- Holds the shoulder pitch servo of a small robot arm between two side plates.
- Datum: middle of the servo's case; x forward, y up.
- Side plates: inner faces 55.5 mm apart, each with 3.2 mm holes at y = 0 and y = 13, level with the middle of this part's thickness.
- Servo: case 40.4 x 20 mm, lug holes 48 x 10 mm apart for M3, output axis at x = 10. Its lead, 4 mm wide, lies folded on the front end of the case.
- A 6.5 mm rod of the arm swings below, 27.5 mm from the output axis, from 45° back to 100° forward.
- Load: 1 N m about the output in a stall, and 1 N m about a fore-and-aft axis, which enters at the front edge.
- Servo and plates come off for repair several times.
- The joint must stay in view. Two a year.

Screws must enter the edges and survive repeated removal, so I put M3 heat-set inserts there. The stalled roll torque puts 1000 / 13 = 77 N on each of the front pair. Acrylic would crack round hot inserts; PET is clear and tough. At 8 mm thick it leaves 2 mm either side of a 4 mm insert hole.

The laser cuts the outline and a 40.8 x 20.4 mm window, with a notch 5 mm wide and 1.3 mm deep for the lead. The edge holes are drilled. The lower pair lies between the lug holes, with 1.4 mm of wall, and runs through into the window. The upper pair passes 0.8 mm above the window's level, which is why the plate reaches 17.5 mm up.

Below it ends at 13.5 mm. Its front corner is then 22.3 mm from the output axis, 1.9 mm inside the swinging rod.

CAD program (build123d, mm):

```python
"""Pitch mount."""

import math
from collections import namedtuple
from build123d import *

MOUNT_SHEET = 8
WINDOW_PLAY, WINDOW_R = 0.4, 1.5  # of a servo in its window, and the window's corners
LEAD_NOTCH = (1.3, 5)  # lets a servo's lead, 4 wide, through its window
CLEAR = {2: 2.2, 2.5: 2.7, 3: 3.2, 4: 4.5}  # clearance holes
INSERT_D = 4
INSERT_L = 6
Servo = namedtuple("Servo", "length width lugs lug_t pitch across lug_screw up down axis collar collar_h spline teeth screw face disc disc_t circle disc_screw")
STANDARD = Servo(40.4, 20, 53.4, 2.5, 48, 10, 3, 10, 26.7, 10.2, 13, 1.6, 5.9, 25, 3, 16.6, 24, 2.5, 17, 2.5)  # standard size, 48 x 10 lug holes
SPAN = 55.5  # between the side plates' inner faces
MOUNT_LOW, MOUNT_HIGH, MOUNT_SCREWS = -13.5, 17.5, (0, 13)  # from the pitch servo's middle
MOUNT_HOLES = (INSERT_L + 2.5, INSERT_L + 1)  # their depths: the lower ones run through into the window
HANG = (Align.CENTER, Align.CENTER, Align.MAX)


def turned(x, y, angle):
    a = math.radians(angle)
    return x * math.cos(a) - y * math.sin(a), x * math.sin(a) + y * math.cos(a)


def holes(d, points):
    with Locations(*points):
        Circle(d / 2, mode=Mode.SUBTRACT)


def patch(x0, x1, y0, y1, mode=Mode.ADD):
    with Locations(((x0 + x1) / 2, (y0 + y1) / 2)):
        Rectangle(abs(x1 - x0), abs(y1 - y0), mode=mode)


def middle(s):
    """Of a servo's case, from its output."""
    return s.axis - s.length / 2


def lug_holes(s, at=(0, 0), angle=0):
    """Of a servo whose output stands at that point: the far holes, then the near ones."""
    across = (-s.across / 2, s.across / 2) if s.across else (0,)
    return [(at[0] + x, at[1] + y) for x, y in (turned(middle(s) + way * s.pitch / 2, v, angle) for way in (-1, 1) for v in across)]


def servo_window(s, at=(0, 0), angle=0):
    """With a notch for the lead, which goes through folded flat on the case. Under a small servo the notch runs on into the lug's hole."""
    x, y = turned(middle(s), 0, angle)
    deep, wide = LEAD_NOTCH
    with Locations(Location((at[0] + x, at[1] + y, 0), angle)):
        RectangleRounded(s.length + WINDOW_PLAY, s.width + WINDOW_PLAY, WINDOW_R, mode=Mode.SUBTRACT)
        Rectangle((s.length + WINDOW_PLAY) / 2 + deep, wide, align=(Align.MIN, Align.CENTER), mode=Mode.SUBTRACT)
        if not s.across:
            Rectangle(s.pitch / 2, CLEAR[s.lug_screw], align=(Align.MIN, Align.CENTER), mode=Mode.SUBTRACT)
    holes(CLEAR[s.lug_screw], lug_holes(s, at, angle))


with BuildPart() as mount:
    with BuildSketch():
        patch(-SPAN / 2, SPAN / 2, MOUNT_LOW, MOUNT_HIGH)
        servo_window(STANDARD, (-middle(STANDARD), 0))
    extrude(amount=MOUNT_SHEET / 2, both=True)
    for side in (-1, 1):  # for M3 inserts in both edges
        for y, deep in zip(MOUNT_SCREWS, MOUNT_HOLES):
            with Locations(Plane((side * SPAN / 2, y, 0), z_dir=(side, 0, 0))):
                Cylinder(INSERT_D / 2, deep, align=HANG, mode=Mode.SUBTRACT)

result = mount.part
```
